The block joins a piston shaft to the cross pin that works the clamp's jaws. Take the pin's axis as datum, x rearward along the shaft, y along the pin.

The pin is 5.97 mm in diameter and passes right through. The 10 mm shaft butts on the block at x 16, with a 6.94 mm centring spigot, 2 long, and an M5 screw whose tip ends at x 5.

The jaw tails on either side leave 11.2 mm between them. With the jaws open, their round hubs, 7 mm in radius with 5.5 mm fillets at the foot, are centred at x -14. Then a step of the upper jaw also lies 8 mm above the axis. With the jaws closed, the fork's end wall is at x 18.

The shaft pulls with up to 752 N; guides outside the jaws take the pin's side load. Greased, open to press dirt. 300 a year.

Room across is 11.2 mm, so the block is 11 wide, with 0.1 mm free on each side. It is 12 high, which leaves 3 mm of steel above and below the pin: 66 mm² in all, or 11 MPa at 752 N.

The nose reaches 6 mm ahead of the pin and stops 1 mm short of the hubs; its corners are rounded to 4 mm for the hub fillets.

At the rear, a 7 mm recess, 2.3 deep, centres the shaft's spigot and lets the shoulder seat. The M5 thread goes on to 12.5 mm depth, 1.5 mm past the screw's tip, so the screw clamps before it runs out of thread.

Tempered 42CrMo4 bar gives a strong thread and pin hole without later hardening. The block is milled, the pin hole reamed to 6 mm, and the steel blackened.

CAD program (CadQuery, mm):

```python
"""Cross block. Origin: the middle of the cam pin's hole."""

import cadquery as cq

M5 = 5
PITCH = {M5: 0.8}
SMALL_LEAD = 0.3  # lead-in of pins and tapped holes
ROD_SPIGOT_D = 7
ROD_RECESS = 2.3
CAM_PIN_D = 6
BLOCK_W, BLOCK_H, BLOCK_FRONT, BLOCK_REAR = 11, 12, 6, 16  # cross block, from the cam pin
BLOCK_TAP, BLOCK_NOSE_R = 12.5, 4


block = (
    cq.Workplane("XY")
    .box(BLOCK_FRONT + BLOCK_REAR, BLOCK_W, BLOCK_H, centered=(False, True, True))
    .translate((-BLOCK_FRONT, 0, 0))
    .edges("|Y").edges("<X").fillet(BLOCK_NOSE_R)
)

block = (
    block.faces("<Y").workplane(origin=(0, 0, 0))
    .hole(CAM_PIN_D)
    .edges("%CIRCLE").edges(cq.selectors.RadiusNthSelector(0))
    .chamfer(SMALL_LEAD)
)

block = (
    block.faces(">X").workplane(origin=(0, 0, 0))
    .cboreHole(M5, ROD_SPIGOT_D, ROD_RECESS, BLOCK_TAP)
    .faces(">X").workplane(origin=(0, 0, 0))
    .hole(M5 - PITCH[M5], BLOCK_REAR)
    .faces(">X").edges("%CIRCLE")
    .chamfer(SMALL_LEAD)
)

result = block
```
